Dust enters a robot screwdriver through the open end of its guard tube and must not reach the drives above. Please close that path.

The tube's bore is 26 mm. It slides up and down over a fixed, coaxial cylinder of 24.95 mm, at up to 50 mm/s, some thousands of times a day. The cylinder has a groove for your part: 22.6 mm at its floor and 3 mm wide. A light touch on the tube has to be felt by a spring mechanism, so your part may add only about 1 N of drag. No pressure, no standing liquid, no oil wanted near the screws. Yearly need: 400.

A rubber lip would seal better, but dry rubber grips, and here drag matters more than tightness. Soft felt stops dust, runs dry and follows small errors of alignment.

The ring is 3 mm thick, to fill the groove, with a 22.6 mm hole that fits its floor. The gap from there to the tube is 1.7 mm. I make the ring 1.9 mm wide, 26.4 mm outside, so it is squeezed by 0.2 mm, about a tenth. That keeps contact all round with little force; the drag is still to be measured.

To fit it, the felt is stretched over the 24.95 mm cylinder, about a tenth, and closes into the groove, which then holds it both ways without glue. It is laser-cut from sheet, which needs no tool.

The model, in CadQuery:

```python
"""Inner wiper. Closes the way from the sleeve's open tip into the housing."""

import cadquery as cq

WIPER_T = 3
TUBE_BORE = 26
WIPER_SEAT_D = 22.6
WIPER_SQUEEZE = 0.4
outside = TUBE_BORE + WIPER_SQUEEZE
bore = WIPER_SEAT_D
length = WIPER_T

result = cq.Workplane("XY").circle(outside / 2).circle(bore / 2).extrude(length)
```
